Two hundred times a year a small lever is needed that links a damper's shaft to its stops and is squeezed by a wing nut to hold the damper's setting. The shaft is 10 mm bar with a shoulder, from which two flats, 6.2 mm apart and parallel to the damper's blade, run 3.7 mm outward to a 6 mm threaded neck; a fixed plate's inner face lies 4 mm from the shoulder, and its quarter-circle slot, 5 mm wide at 18 mm from the shaft's axis, guides and stops a 4 mm pin that the lever carries. Side walls stand 28 mm from the axis, the place is a cabinet's roof indoors, and hand force is the only load that matters.

The lever has to turn with the shaft, carry a pin and be a clamping face, all within 4 mm. A flat piece laser-cut from 4 mm stainless plate does this without a bend. It fills the space between shoulder and fixed plate and stands 0.3 mm proud of the shaft's flats, so the nut's force passes through the lever.

Its hole is 10.3 mm round, narrowed to 6.4 mm between flats. That slips over the neck and drives the shaft by shape, where a set screw could slip. The flats run along the arm, so the arm lies in line with the blade and shows its angle from outside.

The pin's hole, 18 mm out, is reamed to 4 mm for a press fit. The arm is 12 mm wide and leaves 4 mm of metal round the pin. Its tip reaches 24 mm, which clears the side walls by 4 mm. The hub is 20 mm across.

CAD program (CadQuery, mm):

```python
"""Damper lever."""

import cadquery as cq

SHAFT = 10
SHAFT_HOLE = 10.3
SHAFT_FLATS = 6.2
LEVER_R = 18
LEVER_T = 4
LEVER_PIN = 4

arm = (
    cq.Workplane("XY")
    .center(LEVER_R / 2, 0)
    .slot2D(LEVER_R + 3 * LEVER_PIN, 3 * LEVER_PIN)
    .extrude(LEVER_T)
)
shaft_hole = (
    cq.Workplane("XY")
    .circle(SHAFT_HOLE / 2)
    .extrude(LEVER_T)
    .intersect(
        cq.Workplane("XY").rect(2 * SHAFT, SHAFT_FLATS + 0.2).extrude(LEVER_T)
    )
)
pin_hole = (
    cq.Workplane("XY")
    .center(LEVER_R, 0)
    .circle(LEVER_PIN / 2)
    .extrude(LEVER_T)
)

lever = (
    cq.Workplane("XY")
    .circle(SHAFT)
    .extrude(LEVER_T)
    .union(arm)
    .cut(shaft_hole)
    .cut(pin_hole)
)

result = lever
```
